Two of these keep the moving crosshead of a welding gun from turning. They are 240 mm apart and slide in fixed bronze bushes.
- Datum: top of the washer on the crosshead's ear.
- Below it: 35 mm of washers, insulating bushes (12.5 mm bore) and ear, then an M12 lock nut 14.4 mm high, tightened to 25 N m.
- Bush: 20 mm bore, 65 mm long. Its lower mouth is 133 mm above the datum with the gun open, 247 mm at the end of travel. Keep 50 mm of rod in it.
- Load: 20 N m on the crosshead when a cap is twisted off.
- Weld spatter; 40 a year.

Length comes from the far end of travel: 247 mm to the bush plus 50 mm inside it makes 297, so the rod is 298 mm above its shoulder.

Twisting a cap puts 20 / 0.24 = 83 N across each rod. At 247 mm that is 20.5 N m, or about 29 MPa at the wrench flats, the weakest section above the shoulder. The 20 mm bush decides the diameter, then, and strength doesn't. I grind it to 19.9 for a free running fit. Hardened shaft steel with hard chrome resists wear and spatter.

The lower end steps down to a 12 mm stud, 52 mm long, which passes the 35 mm stack and the nut with 2.6 mm to spare. It is loose in the 12.5 mm bushes, so the rod can find its guide before the nut is tightened.

Flats 17 mm across, just above the shoulder, hold it against the nut's torque. The rod goes in from above, stud first, once the crosshead is in place, so the 0.5 mm chamfer at the shoulder leads it into the bush. The 1.5 mm chamfer at the top only takes off the sharp edge.

The model, in CadQuery:

```python
"""Guide rod. Its stud floats in the ear bushes, so that the rod finds its guide before the nut is tightened, to 25 N m: 46 MPa under the two washers."""

import cadquery as cq

SIDES = (-1, 1)
GUIDE_D = 20
GUIDE_PLAY = 0.1
GUIDE_L = 298
GUIDE_STUD = 52
ROD_FLATS = 3
FLAT_L = 12
GUIDE_FLATS = 4


def wrench_flats(d, z):
    return (
        cq.Workplane("XY", origin=(0, 0, z))
        .pushPoints([(0, s * (d + d - ROD_FLATS) / 2) for s in SIDES])
        .rect(d, d)
        .extrude(FLAT_L)
    )


d = GUIDE_D - GUIDE_PLAY
stud = cq.Workplane("XY").circle(12 / 2).extrude(-GUIDE_STUD).faces("<Z").edges().chamfer(1.2)
rod = (
    cq.Workplane("XY")
    .circle(d / 2)
    .extrude(GUIDE_L)
    .faces("<Z").edges().chamfer(0.5)
    .faces(">Z").edges().chamfer(1.5)
    .union(stud)
    .cut(wrench_flats(GUIDE_D, GUIDE_FLATS))
)

result = rod
```
